- This part carries a servo motor beside a spindle and lets the fitter slacken and tension the belt between them.
- Datum: spindle axis, top of the drive plate. The motor stands on top with its shaft down, at x = 90. It must slide 7 mm toward the spindle, to pass the belt over the pulley's flanges, and 2 mm away from it.
- Motor: flange 80 mm square and 8 thick, spigot 70 × 3, four holes on a 90 mm circle for M5.
- The drive plate has M5 threads at x = 66 and 114, y = ±49.
- Limits: a 74 mm flange around the spindle axis; screw heads 10 mm across at x = 138, y = ±50.
- Loads: motor 2.4 kg, peak torque 3.2 N m, belt pull of at least 3.2 / 0.0191 = 168 N.
- 150 a year, for a dry cabinet.

The motor's flange is as wide as the motor, so it leaves no room for slots that can be reached from above. A separate plate, 80 × 116 mm, sticks out 18 mm at both sides and carries four slots there. Each lets its M5 screw travel 9 mm: 7 in and 2 out.

Friction holds the belt's pull and the motor's torque. The pull puts 168 / 4 = 42 N on each screw. The screws stand 54.6 mm from their middle, so the torque adds up to 3.2 / 4 / 0.0546 = 15 N. At a coefficient of 0.15 each screw must clamp with at least (42 + 15) / 0.15 = 380 N, which is little for M5.

The plate is no wider than the motor. Moved fully out, its edge comes within 1 mm of the screw heads at x = 138.

A 70.04 mm seat centres the motor's spigot. Four M5 threads take the motor's screws. At 6.35 mm thickness, M5 × 14 screws with 1 mm washers grip 5 mm and end 1.35 mm above the underside, so the plate still slides flat. It is milled from 6061 and anodised.

The part in build123d (millimetres):

```python
"""Motor plate. The origin lies on the motor's axis, 90 from the spindle's, at the plate's underside; the spindle is toward -x."""

from build123d import *

CLEAR = {2.5: 2.9, 3: 3.4, 4: 4.5, 5: 5.5, 6: 6.6, 8: 8.4}
MOTOR_BOLT_R = 45
MOTOR_SPIGOT = 70
MOTOR_PLATE = (80, 116)
MOTOR_PLATE_T = 6.35
MOTOR_SEAT_D = MOTOR_SPIGOT + 0.04
TENSION_TRAVEL, TENSION_SHIFT = 9, 2.5  # the motor slides in by 7, which lets the belt over the flanges
TENSION_SCREWS = [(x, y) for x in (-24, 24) for y in (-49, 49)]
CUT = Mode.SUBTRACT


def shifted(at, points):
    return [(at[0] + x, at[1] + y) for x, y in points]


with BuildPart() as plate:
    with BuildSketch():
        RectangleRounded(*MOTOR_PLATE, 5)
        Circle(MOTOR_SEAT_D / 2, mode=CUT)
        with PolarLocations(MOTOR_BOLT_R, 4, 45):
            Circle(2.5, mode=CUT)  # M5
        with Locations(*shifted((TENSION_SHIFT, 0), TENSION_SCREWS)):
            SlotCenterToCenter(TENSION_TRAVEL, CLEAR[5], mode=CUT)
    extrude(amount=MOTOR_PLATE_T)

result = plate.part
```
